This is the front half of the weatherproof ball round a drone's three cameras; 60 a year, IP43. Datum: ball's centre, x left, y aft, z up, mm.

- Lenses, 26 across, end at y = −42, at (x, z) = (−19, 17), (19, 17) and (0, −27). Each looks through a 30 x 1.5 window disc.
- An inner metal plate has its front face at y = 24, with screw holes at (0, 42) and (±22, −26). Both halves clamp to it.
- The rear half meets this one near y = 0, with foam between.
- Tilt axis is x. A 35 mm motor enters from x = 54 to 34, an 8 mm axle from −54 to −48. The axle and the motor's rotor, from x = 46.6 to 34, turn with the ball, each inside a 2 mm O-ring; the motor's outer part is fixed to the yoke and must not touch the ball.
- A yoke passes at x = ±54 and y = 63. Its arm on the −x side, 26 wide, runs aft from the axis; the ball must stop on it at 112° down.

Window seats, inner posts and ring grooves in one thin shell would need a complicated mould. At 60 a year, powder-printed PA12 makes them in one go.

The shell is a 120 mm sphere, 2 mm thick, with its sides cut flat at ±53 mm. That leaves 3 mm to the yoke's back and 1 mm to its arms. Each window sits square to its lens and 0.5 mm ahead of it, on a 1.5 mm ledge. The well outside it flares by 25° so that its rim stays out of the picture.

Three 7 mm posts run back to the metal plate, with 2.3 mm pilot holes for tapping screws. A 1.2 mm lip reaches 2 mm into the rear half and centres it. Half-grooves squeeze the O-rings by 0.4 mm, a fifth of their thickness. A 5 mm lug on the flat side meets the yoke's arm at 112° down.

The part in build123d (millimetres):

```python
"""Ball front."""

import functools
import math
from build123d import *

RING_CORD, GROOVE_W = 2, 2.6  # all O-rings
BALL_D = 120
BALL_WALL = 2
BALL_FLAT = 53
WINDOWS = {"day": (-19, 17), "thermal": (19, 17), "range": (0, -27)}
WINDOW_D, WINDOW_T, WINDOW_Y, WINDOW_LEDGE, WINDOW_PLAY, WELL_FLARE = 30, 1.5, -42.5, 1.5, 0.3, 25  # square to the lenses, at the foot of flared wells
BALL_SCREWS, BALL_POST_D, BALL_PILOT = [(0, 42), (22, -26), (-22, -26)], 7, 2.3
BALL_LIP = 3
BALL_LIP_T = 1.2
BALL_LIP_PLAY = 0.3
BALL_SQUEEZE = 0.4
TILT_STOPS, TILT_LUG_R, TILT_LUG_D, TILT_LUG_H = (-32, 112), 23, 5, 4  # two lugs on the ball meet the yoke
SERVO_D = 35
BAR_W = 26
IDLER = (8, 16, 5)
CRADLE_WEB = 24
GLANDS = [(SERVO_D, 39, 42, 42), (IDLER[0], -48.2, -50.6, 15)]  # O-rings on the tilt rotor and the axle: shaft, the boss's inner end, the groove's middle, the boss's diameter
SIDES = (1, -1)


def sin(degrees):
    return math.sin(math.radians(degrees))


def cos(degrees):
    return math.cos(math.radians(degrees))


def tan(degrees):
    return math.tan(math.radians(degrees))


def polar(r, bearing, side=0):
    """The point r out along a bearing and side to its left."""
    return (r * cos(bearing) - side * sin(bearing), r * sin(bearing) + side * cos(bearing))


def turned(profile, axis=Axis.X):
    """A body of revolution from (position along the axis, diameter) points."""
    with BuildPart() as part:
        with BuildSketch(Plane.XZ):
            Polygon(*[(along, d / 2) if axis == Axis.X else (d / 2, along) for along, d in profile], align=None)
        revolve(axis=axis)
    return part.part


SIDE_HUB = Plane((0, 0, 0), x_dir=(0, 1, 0), z_dir=(1, 0, 0))


@functools.cache
def ball_body(inset):
    with BuildPart() as ball:
        Sphere(BALL_D / 2 - inset, rotation=(0, 90, 0))
        Box(2 * (BALL_FLAT - inset), BALL_D, BALL_D, mode=Mode.INTERSECT)
    return ball.part


def groove_d(shaft):
    return shaft + 2 * (RING_CORD - BALL_SQUEEZE)


def ball_openings():
    """The ways for the tilt motor and the axle, each with its O-ring's groove."""
    with BuildPart() as openings:
        for shaft, end, groove, _ in GLANDS:
            add(turned([(end, 0), (end, shaft + 2), (math.copysign(BALL_D, end), shaft + 2), (math.copysign(BALL_D, end), 0)]))
            with Locations((groove, 0)):
                Cylinder(groove_d(shaft) / 2, GROOVE_W, rotation=(0, 90, 0))
    return openings.part


def ball_glands(play=0):
    with BuildPart() as glands:
        for _, end, _, boss in GLANDS:
            wall = math.copysign(BALL_FLAT - BALL_WALL / 2, end)
            add(turned([(end, 0), (end, boss + 2 * play), (wall, boss + 2 * play), (wall, 0)]))
    return glands.part


def ball_shell():
    """Both halves in one, with the lugs that end the tilt."""
    reach = math.degrees(math.asin((BAR_W + TILT_LUG_D) / 2 / TILT_LUG_R))
    with BuildPart() as shell:
        add(ball_body(0))
        add(ball_body(BALL_WALL), mode=Mode.SUBTRACT)
        add(ball_glands())
        with BuildSketch(SIDE_HUB.offset(-BALL_FLAT)), Locations(*[polar(TILT_LUG_R, side * reach - stop) for side, stop in zip(SIDES, TILT_STOPS)]):
            Circle(TILT_LUG_D / 2)
        extrude(amount=-TILT_LUG_H)
    return shell.part


def window_at(name):
    """The window's inner face; z looks forward."""
    return Plane.XZ.offset(-WINDOW_Y).location * Pos(*WINDOWS[name])


def window_well(wall, start):
    """From start behind a window's seat out past the ball's skin, with that wall round it."""
    d, depth = WINDOW_D + WINDOW_PLAY + 2 * wall, BALL_D / 2 + WINDOW_Y
    return turned([(-start, 0), (-start, d), (WINDOW_T, d), (WINDOW_T + depth, d + 2 * depth * tan(WELL_FLARE)), (WINDOW_T + depth, 0)], Axis.Z)


seats = [window_at(name) for name in WINDOWS]
with BuildPart() as inside:
    with BuildSketch(Plane.XZ.offset(-CRADLE_WEB)), Locations(*BALL_SCREWS):
        Circle(BALL_POST_D / 2)
    extrude(amount=BALL_D)
    with Locations(*seats):
        add(window_well(BALL_WALL, WINDOW_LEDGE))
    add(ball_body(BALL_WALL / 2), mode=Mode.INTERSECT)
with BuildPart() as lip:
    Box(BALL_D, BALL_LIP, BALL_D, align=(Align.CENTER, Align.MAX, Align.CENTER))
    add(ball_body(BALL_WALL / 2), mode=Mode.INTERSECT)
    add(ball_body(BALL_WALL + BALL_LIP_PLAY))
    Box(BALL_D, 2 * BALL_LIP, BALL_D, mode=Mode.INTERSECT)
    add(ball_body(BALL_WALL + BALL_LIP_PLAY + BALL_LIP_T), mode=Mode.SUBTRACT)
    add(ball_glands(BALL_LIP_PLAY), mode=Mode.SUBTRACT)
with BuildPart() as half:
    add(ball_shell())
    split(bisect_by=Plane.XZ, keep=Keep.TOP)
    add(lip.part)
    add(inside.part)
    add(ball_openings(), mode=Mode.SUBTRACT)
    with Locations(*seats):
        Cylinder((WINDOW_D + WINDOW_PLAY) / 2 + BALL_WALL, 2 * WINDOW_LEDGE)  # bezel
        add(window_well(0, 0), mode=Mode.SUBTRACT)
        Cylinder(WINDOW_D / 2 - WINDOW_LEDGE, 10, mode=Mode.SUBTRACT)
    with BuildSketch(Plane.XZ.offset(-CRADLE_WEB)), Locations(*BALL_SCREWS):
        Circle(BALL_PILOT / 2)
    extrude(amount=11, mode=Mode.SUBTRACT)

result = half.part
```
